Please design the front arm of a weighing lever for a livestock scale, 150 a year. It turns on a fulcrum knife, takes the load on a second knife and passes a reduced pull to a third at its tip.

Datum: the fulcrum edge, with the lever level.

- Fulcrum knife: 12 mm square, edge down.
- Load knife: 12 mm square, edge up, 65 mm toward the tip, its edge level with the first.
- Tip knife: 8 mm square, edge down, 570 mm out, its axis on that level line. Hanger plates pass it 11 mm each side of the arm's middle.
- A 38 mm torque tube is welded to the inner face, centred 32.5 mm out on the line.
- Stirrups pull on the 12 mm knives 16 mm from the arm's middle plane, with up to 3,000 N on one.
- Both ends of the tube together carry 4,400 N, so the tip pulls 500 N.
- Another lever passes 21 mm above the line from 252 mm outward.

Allow 1.5 times these loads. The knives must stay parallel, and the ratio must hold within 0.1%.

Two things size this arm: the pressure in the knife seats and the lever that passes overhead.

A stirrup pulls 16 mm off the arm's middle, so it tries to tilt the knife in its seat. In 12 mm plate the peak pressure is about 130 MPa, or 200 at 1.5 times the load. In 8 mm plate it would then be about 430, above the yield of S355. So it is 12 mm S355, which also welds well to the tube.

The arm is 34 mm high, which leaves 4 mm under the other lever. Where it leaves the hub it sees 500 × 475 = 238 N·m, or 103 MPa. The hub is 54 mm high, for metal round the two large seats.

The outline is laser-cut. The seats are squares standing on their corners, so each knife's edge points straight up or down. They are broached after welding, in one jig with the far end's seats, because weld distortion would spoil the ratio.

The model, in CadQuery:

```python
"""Short lever."""

from math import sqrt
import cadquery as cq

FRAME_L = 1200
BEARER_W = 60
BEARER_X = (-(FRAME_L - BEARER_W) / 2, -250, 0, (FRAME_L - BEARER_W) / 2)
PIVOT_X = BEARER_X[-1]
LOAD_ARM = 65
LEVER_T = 12
ARM_H = 34
HUB_H = 54
HUB_END = 30
BIG_KNIFE, SMALL_KNIFE = 12, 8  # square
FLANK = 3 / 8  # each flank of a blade lies this share of the size from the knife's axis
BIG_EDGE = BIG_KNIFE * FLANK * sqrt(2)
HUB_SEATS = [(0, BIG_EDGE, BIG_KNIFE), (-LOAD_ARM, -BIG_EDGE, BIG_KNIFE)]
SHORT_SEATS = HUB_SEATS + [(-PIVOT_X, 0, SMALL_KNIFE)]


def oblong(x0, x1, y0, y1, r):
    return (
        cq.Workplane("XY", origin=((x0 + x1) / 2, (y0 + y1) / 2, 0))
        .box(x1 - x0, y1 - y0, LEVER_T)
        .edges("|Z")
        .fillet(r)
    )


def hub():
    return oblong(-LOAD_ARM - HUB_END, HUB_END, -HUB_H / 2, HUB_H / 2, 4)


seats = SHORT_SEATS
overhang = 20

x, y, _ = seats[-1]
hub_x = -LOAD_ARM - HUB_END
result = (
    hub()
    .union(oblong(x - overhang, -LOAD_ARM, y - ARM_H / 2, y + ARM_H / 2, 4))
    .edges("|Z")
    .edges(
        cq.selectors.BoxSelector(
            (hub_x - 1, y - ARM_H / 2 - 1, -1), (hub_x + 1, y + ARM_H / 2 + 1, 1)
        )
    )
    .fillet(5)
)

# A knife's seat is a square that stands on its corner.
for x, y, size in seats:
    seat = (
        cq.Workplane("XY")
        .center(x, y)
        .polygon(4, size * sqrt(2))
        .extrude(LEVER_T, both=True)
    )
    result = result.cut(seat)
```
